A plastic box of 190 x 124 mm holds the control board of a robot that works in water spray, and this part closes its open face. From the middle of the box, 4.2 mm tapping screws go into the rim at (±90, ±57) mm, outside a soft foam cord that stands 0.8 mm above the rim and has to be pressed flat all round. A body panel leaves 9 mm above the rim, screw heads included; 60 are needed a year.

With 9 mm of room and screw heads of 3.5 mm, a flat sheet is the natural lid, and it needs no tool. It is laser-cut from 3 mm 5052 aluminium, tumbled to take the burrs off, and anodised for the spray.

The screws stand up to 180 mm apart, and the cord between them must stay shut. Foam pushes back only lightly, so 3 mm of plain sheet does this without ribs or a folded edge. Lid and heads together take 6.5 mm of the 9 mm.

The four holes are 4.8 mm, which gives the screws 0.6 mm of play for the tolerance of a plastic box. They lie outside the cord, so they need no seals of their own. The sheet is 193 x 127 mm with 6 mm corners, and so stands 1.5 mm past the box on every side.

CAD program (CadQuery, mm):

```python
"""Control lid."""

import cadquery as cq

BOX = (190, 124, 38)
BOX_LID_T = 3
BOX_LID_SCREWS = [(x, y) for x in (-90, 90) for y in (-57, 57)]

lid = (
    cq.Workplane("XY")
    .rect(BOX[0] + BOX_LID_T, BOX[1] + BOX_LID_T)
    .extrude(BOX_LID_T)
    .edges("|Z")
    .fillet(6)
    .cut(cq.Workplane("XY").pushPoints(BOX_LID_SCREWS).circle(4.8 / 2).extrude(BOX_LID_T))
)

result = lid
```
